A wing panel slides onto its tubes and must then be locked by hand, from inside the pod. Design the screw that does it; we need 240 a year.

Distances run inward from the inner face of the pod's side rib. That rib is 3 mm thick with a 4.5 mm hole. Beyond it, in the wing, an M4 nut has its thread from −3 to −10. A guide plate with an 8.5 mm hole stands between 53 and 56. The opening for fingers above begins at 48, and a battery strap at 88.5.

When undone, the screw must clear the nut completely but stay in the pod. It holds 40 N, the aircraft's weight if someone lifts it by a wing. A compass sits 55 mm away, so nothing magnetic.

The nut and the fingers are far apart, so the screw is mostly shank: 8 mm thick and 66 mm long, running in the guide. Its shoulder bears on the rib, and 10 mm of M4 end reaches through the nut. The knob is 18 mm across and 12 mm long, and begins at 66, under the opening and 10 mm clear of the guide.

A groove of 6 mm diameter, from 44 to 45, takes a 0.7 mm circlip. Undone, the screw moves in 8.3 mm until the clip meets the guide. The nut needs 7 mm, so the tip ends 1.3 mm clear. The knob's end then stands at 86.3, still 2.2 mm short of the strap.

Aluminium 7075 is not magnetic, and 40 N is little for an M4 thread in it. The circlip must be ordered in bronze: the usual ones, of spring steel or hardened stainless steel, are magnetic, and it sits about as near the compass as the screw does. The slim shank is turned against a centre so that it doesn't bend away from the tool.

CAD program (CadQuery, mm):

```python
"""Lock screw."""

import cadquery as cq

ROOT_X = 125
PLY = 3
LOCK_KNOB, LOCK_SHANK, LOCK_THREAD = (18, 12), (8, 66), (4, 10)  # diameter, length: the knob lies under the open bay
LOCK_CLIP, LOCK_FREE = (12, 6, 0.7), 8  # circlip DIN 6799: outside, groove, thickness; the groove ends so far short of the guide
GUIDE_X = 66
POD_HALF = ROOT_X - PLY
LOCK_LENGTH, LOCK_GROOVE = LOCK_SHANK[1] + LOCK_KNOB[1], (POD_HALF - GUIDE_X - PLY - LOCK_FREE - 1, 1)  # where the groove begins, and its width
LOCK_PROFILE = [(LOCK_THREAD[0] / 2 - 0.6, -LOCK_THREAD[1]), (LOCK_THREAD[0] / 2, 0.6 - LOCK_THREAD[1]), (LOCK_THREAD[0] / 2, 0), (LOCK_SHANK[0] / 2 - 0.3, 0), (LOCK_SHANK[0] / 2, 0.3), (LOCK_SHANK[0] / 2, LOCK_SHANK[1]),
                (LOCK_KNOB[0] / 2 - 1, LOCK_SHANK[1]), (LOCK_KNOB[0] / 2, LOCK_SHANK[1] + 1), (LOCK_KNOB[0] / 2, LOCK_LENGTH - 1), (LOCK_KNOB[0] / 2 - 1, LOCK_LENGTH)]

# the knob's knurl is left off
screw = (
    cq.Workplane("XZ")
    .polyline([(0, -LOCK_THREAD[1]), *LOCK_PROFILE, (0, LOCK_LENGTH)])
    .close()
    .revolve(360, (0, 0, 0), (0, 1, 0))
)
groove = (
    cq.Workplane("XY", origin=(0, 0, LOCK_GROOVE[0]))
    .circle(LOCK_SHANK[0])
    .circle(LOCK_CLIP[1] / 2)
    .extrude(LOCK_GROOVE[1])
)

result = screw.cut(groove)
```
